The black front of a 24-port rack panel guides the jacks and holds their name strips. Origin: panel middle, level with the front of the steel ears; x right, y back, z up; mm.

1. Outline within 482.6 x 43.65, front at y -3.8. Leave free the rack slots, 10 x 7 at x ±232.55, z ±15.875, and the heads, Ø12, of the M6 screws that sit anywhere in them.
2. It is fixed without play to a steel plate at y 4.4, 1.5 thick, flat to x ±220. Hole Ø2.7 at x 0, z -14; slots 4 x 2.7 at x ±73 and ±213, z -14 and 15.5. Screws, Ø6, stand 3 proud of its front at x 0, z 5 and x ±214.5, z -4.5 and 7.5.
3. Jacks, 14.5 x 16, enter from behind at x ±13.5 to ±200.5, pitch 17, standing on z -8.75. Ahead of the plate they need room below, and above to z 12.
4. Four cards, 98.2 x 9 x 0.3, at x ±56 and ±158, z 14.6. Their 0.5 covers have end tongues 1.6 long, 3 wide, 0.3 above middle.
5. UL 94 V-0; -20 to 60 °C; 40,000 a year.

Ports, recesses and fixings in one piece call for a moulding, and the fire rating for PC-ABS V-0. Everything is drawn along one axis, so the mould needs no slides.

The front wall is 1.6 mm thick and cored from behind. Ribs of 1.2 mm reach back to the plate. Ports of 14.8 x 16.5 mm leave 2.2 mm walls at the front. Behind the front wall each port is open below. Its roof slopes up 2 mm to let the jack's nose swing in, and behind the slope it is open above.

The label recesses are 2.2 mm deep. Windows from behind form a 1.3 mm lip at each end, under which the covers' tongues catch.

A peg locates the middle. Eight studs pass through the slots and are melted into heads 4.5 mm wide, which leaves no play. From 20 °C to either limit the outer studs move about 0.5 mm against the steel, and the slots allow 0.75 mm.

The corners are cut back about 3.5 mm clear of the rack slots, to make room for the screws' heads: an M6 screw can sit 0.5 mm up or down and 2 mm sideways from a slot's middle. Cutbacks of 15.7 x 12 mm, measured from the panel's corners, would clear the slots, but the head could then overlap the moulding by up to 1.05 mm sideways and 0.45 mm up or down. At 17.5 x 13 mm they clear the heads by at least 0.5 mm.

The model, in CadQuery:

```python
"""Face."""

import cadquery as cq
from math import copysign, radians, tan

WIDTH = 482.6
HEIGHT = 43.65
PORTS, PITCH, BANK_X = 12, 17, 107  # two banks, each about its own middle
PORT_W, PORT_H, PORT_Z = 14.8, 16.5, -0.6
LATCH_H, LATCH_DEPTH = 19.4, 8.2  # keystone latch opening, in sheet of 1.5, and its depth behind the front
LATCH_RISE = 0.1  # the lower edge stands over the port's floor, so that the jack lies on steel
ROOF_LAND, ROOF_RISE = 0.5, 2  # the jack's nose swings in under the sloping roof
PORT_X = [(i - (PORTS - 1) / 2) * PITCH for i in range(PORTS)]
BANKS = (-BANK_X, BANK_X)
LATCH_MID = PORT_Z - PORT_H / 2 + LATCH_RISE + LATCH_H / 2
FACE_L = WIDTH - 1
FACE_T, WALL, RIM = 3.8, 1.6, 1.5
DRAFT, PORT_DRAFT, LABEL_DRAFT = 1, 0.5, 3
CUTBACK_W, CUTBACK_H, CUTBACK_R = 17.5, 13, 5.5  # clear of M6 heads anywhere in the rack slots
EDGE_R, TIP_R = 0.6, 0.8
BODY_L, BLOCK_H = 438, 18.4  # between the posts it reaches back to the web; the walls beside the ports
RIB, RIB_R, RIB_TOP, STUD_RIB_Z = 1.2, 0.4, 12.5, 11.5
WEB_Y = LATCH_DEPTH - FACE_T
STAKE_X, STAKE_Z = (BANK_X - 2 * PITCH, 213), (-14, 15.5)
STUD_D = 2.5
STUD_PROUD = 3.8
PEG_PROUD = 1
STAKE_HEAD_D, STAKE_HEAD_H, STAKE_HEAD_R = 4.5, 1.4, 1.3
STAKES = [(side * x, z) for side in (-1, 1) for x in STAKE_X for z in STAKE_Z]
PEG = (0, STAKE_Z[0])
LABEL_L, LABEL_H, LABEL_Z, LABEL_R = 98.2, 9, 14.6, 0.5
LABEL_PLAY = 0.25
LABEL_DEPTH, LIP = 2.2, 1.3
TONGUE_L, TONGUE_W, TONGUE_Z = 1.6, 3, 0.3
LABEL_X = [bank + side * PORTS / 4 * PITCH for bank in BANKS for side in (-1, 1)]
SHEET = 1.5


def drafted(sketch, y, length, draft):
    """A sketch parallel to the front, at depth y, drawn out toward the front with drafted sides and sharp corners."""
    solids = []
    for profile in sketch:
        start = profile.outerWire()
        end = start.offset2D(-abs(length) * tan(radians(draft)), "intersection")[0]
        solids.append(cq.Solid.makeLoft([start, end.moved(cq.Location((0, 0, length)))]))
    place = cq.Location(cq.Plane.named("XZ", (0, y, 0)))
    return cq.Workplane(obj=cq.Compound.makeCompound(solids).moved(place))


def face_outline(inset=0):
    """The face's outline, cut back round the four rack screws."""
    return (
        cq.Sketch()
        .rect(FACE_L - 2 * inset, HEIGHT - 2 * inset)
        .rarray(WIDTH, HEIGHT, 2, 2)
        .rect(2 * (CUTBACK_W + inset), 2 * (CUTBACK_H + inset), mode="s")
        .reset()
        .vertices("not(<X or >X or <Y or >Y)")
        .fillet(CUTBACK_R + inset)
        .reset()
        .vertices("<X or >X or <Y or >Y")
        .fillet(TIP_R)
        .reset()
    )


def face_front():
    """What shows of the face: the slab with its label recesses."""
    front = drafted(face_outline(), 0, FACE_T, DRAFT).faces("<Y").edges().fillet(EDGE_R)
    label = (
        cq.Sketch()
        .rect(LABEL_L + 2 * LABEL_PLAY, LABEL_H + 2 * LABEL_PLAY)
        .vertices()
        .fillet(LABEL_R)
        .reset()
    )
    recess = drafted(label, LABEL_DEPTH - FACE_T, LABEL_DEPTH, -LABEL_DRAFT)
    for x in LABEL_X:
        front = front.cut(recess.translate((x, 0, LABEL_Z)))
    return front


def port_room():
    """One keystone port. Behind the front wall it is open below for the jack's rib, and above for its latch."""
    floor, roof, slope = PORT_Z - PORT_H / 2, PORT_Z + PORT_H / 2, tan(radians(DRAFT))
    section = (
        cq.Workplane("YZ")
        .polyline([
            (-FACE_T, floor), (WEB_Y, floor - LATCH_DEPTH * slope), (WEB_Y, RIB_TOP), (0, RIB_TOP),
            (0, roof + ROOF_RISE), (ROOF_LAND - FACE_T, roof + ROOF_LAND * slope), (-FACE_T, roof),
        ])
        .close()
        .extrude(PORT_W, both=True)
    )
    return drafted(cq.Sketch().rect(PORT_W, HEIGHT), -FACE_T, -LATCH_DEPTH, -PORT_DRAFT).intersect(section)


def stud(proud, head=False):
    """A stud that passes through the web; a head is melted from one that stands STUD_PROUD over it."""
    pin = cq.Workplane("XY").circle(STUD_D / 2).extrude(SHEET + proud, taper=PORT_DRAFT)
    if head:
        pin = pin.union(
            cq.Workplane("XY", origin=(0, 0, SHEET)).circle(STAKE_HEAD_D / 2).extrude(STAKE_HEAD_H)
        )
    return pin.faces(">Z").edges().fillet(STAKE_HEAD_R if head else RIB_R)


staked = True

ports = [bank + x for bank in BANKS for x in PORT_X]
walls = [bank + (n - PORTS / 2) * PITCH for bank in BANKS for n in range(PORTS + 1)]

pockets = (
    face_outline(RIM)
    .push([(bank, LATCH_MID) for bank in BANKS])
    .rect(PORTS * PITCH + RIB, BLOCK_H, mode="s")
    .reset()
    .push([(x, RIB_TOP - HEIGHT / 2) for x in walls])  # each wall runs on as a rib
    .rect(RIB, HEIGHT, mode="s")
    .reset()
    .push([(x, copysign(HEIGHT / 2, z)) for x, z in (PEG, *STAKES)])  # and each stud stands on one
    .rect(RIB, HEIGHT - 2 * STUD_RIB_Z, mode="s")
    .reset()
    .push([PEG, *STAKES])
    .circle(STUD_D / 2, mode="s")
    .reset()
    .rect(WIDTH, RIB, mode="s")
    .clean()
)
hollows = drafted(pockets, WEB_Y, LATCH_DEPTH - WALL, PORT_DRAFT).faces("<Y").edges().fillet(RIB_R)
hollows = hollows.cut(  # the labels' floors
    cq.Workplane("XZ")
    .pushPoints([(bank, 0) for bank in BANKS])
    .rect(PORTS * PITCH, HEIGHT, centered=(True, False))
    .extrude(FACE_T)
)

face = face_front().union(drafted(cq.Sketch().rect(BODY_L, HEIGHT), 0, -WEB_Y, DRAFT))

# Cored from behind to an even wall, with ribs that bear on the steel
face = face.cut(hollows)
room = port_room().val()
face = face.cut(
    cq.Workplane("XY").pushPoints([(x, 0) for x in ports]).eachpoint(lambda loc: room.moved(loc), True)
)

# Windows from behind leave a lip at each end of each label recess
windows = (
    cq.Sketch()
    .push([(x + end * (LABEL_L / 2 + LABEL_PLAY), LABEL_Z + TONGUE_Z) for x in LABEL_X for end in (-1, 1)])
    .rect(2 * (TONGUE_L + LABEL_PLAY), TONGUE_W + 2 * LABEL_PLAY)
    .reset()
    .clean()
)
face = face.cut(drafted(windows, LIP - FACE_T, LIP - FACE_T, -DRAFT))

# Peg and stakes
peg = stud(PEG_PROUD).rotate((0, 0, 0), (1, 0, 0), -90)
face = face.union(peg.translate((PEG[0], WEB_Y, PEG[1])))
stake = (stud(0, head=True) if staked else stud(STUD_PROUD)).val()
face = face.union(
    cq.Workplane("ZX", origin=(0, WEB_Y, 0))
    .pushPoints([(z, x) for x, z in STAKES])
    .eachpoint(lambda loc: stake.moved(loc), True)
)

result = face
```
